Design the wheel for a 215 g toy rover that climbs 15 degree ramps built from open beams. Zero is the outer end of the axle, and inboard is negative.

The axle is a 4.78 mm cross with 1.85 mm arms. Its centre runs 31 mm above the floor. A spacer on it, 7.4 mm across, ends at -8.0 mm, and the chassis rail's face is at -16 mm. Outboard there is room to +15 mm.

One wheel may carry 1.5 N and pass 0.12 N m before the drive slips. A child pushes it on and pulls it off by hand. Children also want to pin things to its face, so offer the system's 4.9 mm holes, with 6.2 x 0.8 mm counterbores, on its 8 mm spacing. Four per toy, 200,000 a year.

Open beams give edges to hook on, so the wheel climbs with cleats and needs no separate tyre. It is one ABS moulding, 62 mm over the cleats and 55 mm over the tread. Two rows of nine cleats, 3.4 mm high, are staggered, so one comes round every 20 degrees, or 11 mm of travel. The mould parts between the rows and each draws its own way. The cleats are hollow to avoid thick lumps, but as drawn a half-round rib inside the rim, behind each cleat, still thickens the wall from 1.6 to about 2.8 mm. There the tread can sink, and the moulding cools more slowly. A load of 1.5 N doesn't need these 18 ribs, so leave them out before the mould is cut.

The rim runs from -12 to +8 mm and stays 4 mm off the rail. The back is hollowed to leave walls of about 1.6 mm between those ribs, and the face is dished.

The hub reaches in to -7.9 mm, just short of the spacer. The arms of its cross hole take the 0.12 N m, and four small ribs hold it on at about 25 N. Twelve pin holes lie on radii of 8 and 16 mm, each in a boss 7 mm deep. They taper from about 4.8 to 5.0 mm for the mould.

The model, in build123d:

```python
"""Wheel."""

import math
from build123d import *

PITCH = 8
HOLE_D = 4.9
CBORE_D, CBORE_DEPTH = 6.2, 0.8
AXLE_D, AXLE_ARM, AXLE_EDGE = 4.78, 1.85, 0.3
CROSS_PLAY, CROSS_MOUTH, CROSS_LEAD = 0.04, 5.2, 0.5
CROSS_D = AXLE_D + 2 * CROSS_PLAY
RIB_W = 0.4
CROSS_RIB_L = 4
PLAY = 0.1  # a piece stands this far inside its cell of the grid
DRAFT = 0.7
WHEEL_R = 31
TREAD_R, RIM_R, WHEEL_WALL = 27.6, 26.4, 1.6
WHEEL_OUT, WHEEL_IN, WHEEL_MID, RIM_STEP = 8, -12, -5.5, 4.5
DISH_R, DISH_FLOOR_R, RECESS_R, RECESS_W = 20.6, 16.3, 21.4, 10
CLEATS, CLEAT_FOOT, CLEAT_TOP, CLEAT_L = 9, 6, 4.8, 4.5
CLEAT_WINDOW, CLEAT_WINDOW_R = (2.8, 2), 28.9
NOTCH_W, NOTCH_DEPTH, NOTCH_H = 3.4, 0.9, 1.6
WHEEL_HOLES, BOSS_D, BOSS_L = 6, 6.9, 7
DIMPLE_R, DIMPLE_BALL, DIMPLE_DEPTH = 13.2, 4, 0.5
SCALLOP_D = 3
GRIP = 0.02
UP = (Align.CENTER, Align.CENTER, Align.MIN)
DOWN = (Align.CENTER, Align.CENTER, Align.MAX)


def polar(radius, degrees):
    return radius * math.cos(math.radians(degrees)), radius * math.sin(math.radians(degrees))


def lean(height):
    """How far a drafted wall leans over this height."""
    return height * math.tan(math.radians(DRAFT))


def cross(across, arm, edge=0):
    """Section of a cross axle or of its hole."""
    with BuildSketch() as section:
        Rectangle(across + 1, arm)
        Rectangle(arm, across + 1)
        Circle(across / 2, mode=Mode.INTERSECT)
        if edge:
            fillet(vertices().filter_by(lambda corner: min(abs(corner.X), abs(corner.Y)) > edge), edge)
    return section.sketch


def ribs(diameter, count):
    """Section of the ribs that pinch a peg of this diameter; one lies on +Y."""
    with BuildSketch() as section:
        with PolarLocations(0, count, start_angle=90):
            Rectangle(diameter, RIB_W, align=(Align.MIN, Align.CENTER))
        Circle((diameter - GRIP) / 2, mode=Mode.SUBTRACT)
    return section.sketch


def cross_hole(length, through=True):
    """Up from its countersunk mouth at z = 0. The flanks are clear; a short rib bears on the tip of each arm, so that it slides at about 25 N."""
    with BuildPart() as hole:
        extrude(cross(CROSS_D, AXLE_ARM + 2 * CROSS_PLAY, AXLE_EDGE), length)
        extrude(ribs(AXLE_D, 4).moved(Pos(0, 0, length / 2)), CROSS_RIB_L / 2 if through else length / 2, both=through, mode=Mode.SUBTRACT)
        with Locations(*[Pos(), Pos(0, 0, length) * Rot(180, 0, 0)][:1 + through]):
            Cone(CROSS_MOUTH / 2, CROSS_MOUTH / 2 - CROSS_LEAD, CROSS_LEAD, align=UP)
    return hole.part


def rounded(length, width, radius):
    with BuildSketch() as plan:
        RectangleRounded(length, width, radius)
    return plan.sketch


def dish(grown):
    """The hollow of the wheel's face, with a recess at each outer hole; grown by a wall it is the back of that hollow."""
    depth = WHEEL_OUT + grown
    with BuildPart() as bays:
        with PolarLocations(0, WHEEL_HOLES // 2):
            add(extrude(rounded(3 * RECESS_R, RECESS_W + 2 * grown, 1), depth, taper=-2, mode=Mode.PRIVATE))
        Cone(RECESS_R + grown - 0.4, RECESS_R + grown, depth, align=UP, mode=Mode.INTERSECT)
    with BuildPart() as hollow:
        with Locations((0, 0, -grown)):
            Cone(DISH_FLOOR_R + grown / 2, DISH_R + 1.1 * grown, depth, align=UP)
            add(bays.part)
    return hollow.part


holes = [polar(ring * PITCH, k * 360 / WHEEL_HOLES) for ring in (1, 2) for k in range(WHEEL_HOLES)]
inner = TREAD_R - WHEEL_WALL
with BuildSketch() as cleat:
    Polygon((inner + 0.5, -CLEAT_FOOT / 2), (WHEEL_R + 0.1, -CLEAT_TOP / 2), (WHEEL_R + 0.1, CLEAT_TOP / 2), (inner + 0.5, CLEAT_FOOT / 2), align=None)
    Circle(WHEEL_R, mode=Mode.INTERSECT)
with BuildPart() as lug:
    extrude(cleat.sketch, CLEAT_L, taper=DRAFT)
    extrude(rounded(*CLEAT_WINDOW[::-1], 0.3).moved(Pos(CLEAT_WINDOW_R, 0)), CLEAT_L, taper=-DRAFT, mode=Mode.SUBTRACT)
with BuildPart() as back:
    with BuildSketch(Plane.XZ):
        Polygon((0, WHEEL_IN), (inner, WHEEL_IN), (inner - 0.25, RIM_STEP - WHEEL_WALL), (RIM_R - WHEEL_WALL, RIM_STEP - WHEEL_WALL),
                (RIM_R - WHEEL_WALL - 0.2, WHEEL_OUT - WHEEL_WALL), (0, WHEEL_OUT - WHEEL_WALL), align=None)
    revolve(axis=Axis.Z)
    add(dish(WHEEL_WALL), mode=Mode.SUBTRACT)
    with Locations(*[(x, y, -BOSS_L) for x, y in holes]):
        Cone(BOSS_D / 2 - lean(BOSS_L), BOSS_D / 2, BOSS_L, align=UP, mode=Mode.SUBTRACT)
    with Locations((0, 0, PLAY - PITCH)):
        Cone(BOSS_D / 2 - lean(PITCH), BOSS_D / 2, PITCH - PLAY, align=UP, mode=Mode.SUBTRACT)
    with Locations((0, 0, WHEEL_IN)), PolarLocations(inner + 0.1, 2 * CLEATS):
        Cone(SCALLOP_D / 2 - 0.3, SCALLOP_D / 2, RIM_STEP - WHEEL_IN, align=UP, mode=Mode.SUBTRACT)
with BuildPart() as wheel:
    with BuildSketch(Plane.XZ):
        Polygon((0, WHEEL_IN), (TREAD_R - 0.1, WHEEL_IN), (TREAD_R, WHEEL_MID), (TREAD_R - 0.15, RIM_STEP), (RIM_R + 0.1, RIM_STEP), (RIM_R, WHEEL_OUT), (0, WHEEL_OUT), align=None)
    revolve(axis=Axis.Z)
    with Locations((0, 0, WHEEL_MID)):
        with PolarLocations(0, CLEATS):
            add(lug.part)
        with PolarLocations(0, CLEATS, start_angle=180 / CLEATS):
            add(lug.part, rotation=(180, 0, 0))
    add(back.part, mode=Mode.SUBTRACT)
    add(dish(0), mode=Mode.SUBTRACT)
    with Locations((0, 0, WHEEL_OUT)), PolarLocations(RIM_R, 2 * CLEATS):
        Box(2 * NOTCH_DEPTH, NOTCH_W, NOTCH_H, align=DOWN, mode=Mode.SUBTRACT)
    with Locations(*holes):
        Cone(HOLE_D / 2 + lean(PITCH) - 0.05, HOLE_D / 2 - 0.05, PITCH, align=DOWN, mode=Mode.SUBTRACT)
        Cylinder(CBORE_D / 2, CBORE_DEPTH, align=DOWN, mode=Mode.SUBTRACT)
    with Locations((0, 0, DIMPLE_BALL - DIMPLE_DEPTH)), PolarLocations(DIMPLE_R, WHEEL_HOLES, start_angle=180 / WHEEL_HOLES):
        Sphere(DIMPLE_BALL, arc_size2=-45, mode=Mode.SUBTRACT, align=None)
    Cylinder(CBORE_D / 2, CBORE_DEPTH, align=DOWN, mode=Mode.SUBTRACT)
    with Locations((0, 0, PLAY - PITCH)):
        add(cross_hole(PITCH - PLAY - CBORE_DEPTH), mode=Mode.SUBTRACT)

result = wheel.part
```
